Inside a pressure washer's spray gun, this body joins hose pipe to barrel and houses the shut-off: a 7 mm ball on a spring, an 8 mm seat ring 4 mm long, and a 4 mm push pin that lifts the ball rearwards. From the centre of the barrel socket's face, with x to the rear and y up, the barrel leaves forwards, the push pin enters through the same plane at y = -21, and the hose pipe comes up an axis through x = 30, y = -21, leaning 30 degrees with its foot to the rear and its socket's mouth 36 mm from that point; both pipes have G 1/4 ends that enter 12 mm, onto copper rings 1 mm thick. The plastic housing is 27 mm wide inside and takes the pin's 475 N thrust at x = 50, 8.3 mm above and below the pin's axis; the water reaches 240 bar, and 6,000 are built a year.

All the axes lie in one plane, so I make that the parting plane of a hot forging in CW617N brass. It needs little metal and has no pores to leak at 240 bar. Every passage is then a straight hole drilled from outside.

The ball's chamber is bored 9 mm from the rear and closed by an M10 x 1 plug. The seat ring is pressed in from the same side against a ledge, so water pressure holds it in place. The hose pipe's passage enters behind the seat. Ahead of it, a 4.2 mm riser leads up to the barrel; its drilled mouth is tapped M5 and plugged.

The rear boss is 18 mm across, which leaves 4 mm round the M10 thread. In so thick a wall the stress peaks at the bore: 24 x (9² + 5²) / (9² - 5²) = 45 MPa, under half the yield strength of the forged brass. Its end is machined flat at x = 50, so the housing can back it evenly on both sides of the plug.

The pin's bore is reamed to 4.05 mm, because the pin slides and seals in it. Both pipe sockets are 13 mm deep with a flat floor for the ring.

The part in CadQuery (millimetres):

```python
"""Gun valve body. The origin lies on the barrel's axis, 50 mm ahead of its socket's face; x runs to the rear, y up."""

from math import cos, radians, sin, tan
import cadquery as cq

G_14 = 13.16
GRIP_RAKE = 30
SOCKET = 13
PIN_Y = -21
BODY_FRONT = 50
BODY_REAR = 100
RISER_X = 66.5
RISER_TOP = 16
GUN_SEAT_X = 70
BALL_SEAT_X = 74
GUN_SEAT_D = 8
FEED = (80, PIN_Y)
FEED_UP = (-sin(radians(GRIP_RAKE)), cos(radians(GRIP_RAKE)))  # up the handle
FEED_DOWN = (-FEED_UP[0], -FEED_UP[1])
FEED_MOUTH = 36


def turned(profile, origin, way):
    """A body of revolution from a closed run of (diameter, z), z running along way."""
    plane = cq.Plane(origin=(*origin, 0), xDir=(*way, 0), normal=(0, 0, 1))
    return (
        cq.Workplane(plane)
        .polyline([(z, d / 2) for d, z in profile])
        .close()
        .revolve(360, (0, 0), (1, 0))
    )


def boss(d, z0, z1, origin, way):
    """A forged boss whose axis lies in the parting: both ends are coned."""
    return turned(
        [(0, z0 - 0.06 * d), (d - 4, z0), (d, z0 + 2), (d, z1), (d - 2, z1 + 1), (0, z1 + 1 + 0.04 * d)],
        origin,
        way,
    )


def port(steps, mouth, way, drilled=True):
    """A faced mouth and its stepped bore, from (diameter, depth) inwards."""
    profile = [(0, -3), (21, -3), (21, 0)]
    start = 0
    for d, depth in steps:
        profile += [(d, start), (d, depth)]
        start = depth
    point = d / 2 / tan(radians(59)) if drilled else 0
    return turned([*profile, (0, start + point)], mouth, way)


PIPE_THREAD = [(G_14, SOCKET - 2), (11.8, SOCKET)]

# forging
web = (
    cq.Workplane("XY")
    .moveTo((BODY_FRONT + 1 + RISER_X + 6.5) / 2, PIN_Y / 2)
    .rect(RISER_X + 6.5 - BODY_FRONT - 1, -PIN_Y)
    .extrude(4, taper=5)
    .mirror("XY", union=True)
)
body = (
    boss(20, BODY_FRONT - 1, RISER_X + 7.5, (0, 0), (1, 0))
    .union(boss(18, BODY_FRONT - 1, BODY_REAR, (0, PIN_Y), (1, 0)))
    .union(boss(12, PIN_Y, RISER_TOP, (RISER_X, 0), (0, 1)))
    .union(boss(19.5, 6, FEED_MOUTH, FEED, FEED_DOWN))
    .union(web)
)

# front
body = body.cut(port([*PIPE_THREAD, (6, RISER_X - BODY_FRONT + 1)], (BODY_FRONT, 0), (1, 0)))

# pin
pin_mouth = (BODY_FRONT, PIN_Y)
chamfer_depth = 1.6 / tan(radians(30))
body = body.cut(port([(4.05, 16), (3.8, 18)], pin_mouth, (1, 0)))
body = body.cut(turned([(0, 0), (4.8, 0), (1.6, chamfer_depth), (0, chamfer_depth)], pin_mouth, (1, 0)))

# rear
rear_steps = [
    (10, 9.5),
    (9, BODY_REAR - BALL_SEAT_X),
    (GUN_SEAT_D, BODY_REAR - GUN_SEAT_X),
    (5, BODY_REAR - RISER_X + 2.5),
]
body = body.cut(port(rear_steps, (BODY_REAR, PIN_Y), (-1, 0), drilled=False))

# top
body = body.cut(port([(5, 7), (4.2, RISER_TOP - PIN_Y - 1)], (RISER_X, RISER_TOP), (0, -1)))

# feed
feed_mouth = (FEED[0] + FEED_MOUTH * FEED_DOWN[0], FEED[1] + FEED_MOUTH * FEED_DOWN[1])
body = body.cut(port([*PIPE_THREAD, (5, FEED_MOUTH - 1)], feed_mouth, FEED_UP))

result = body
```
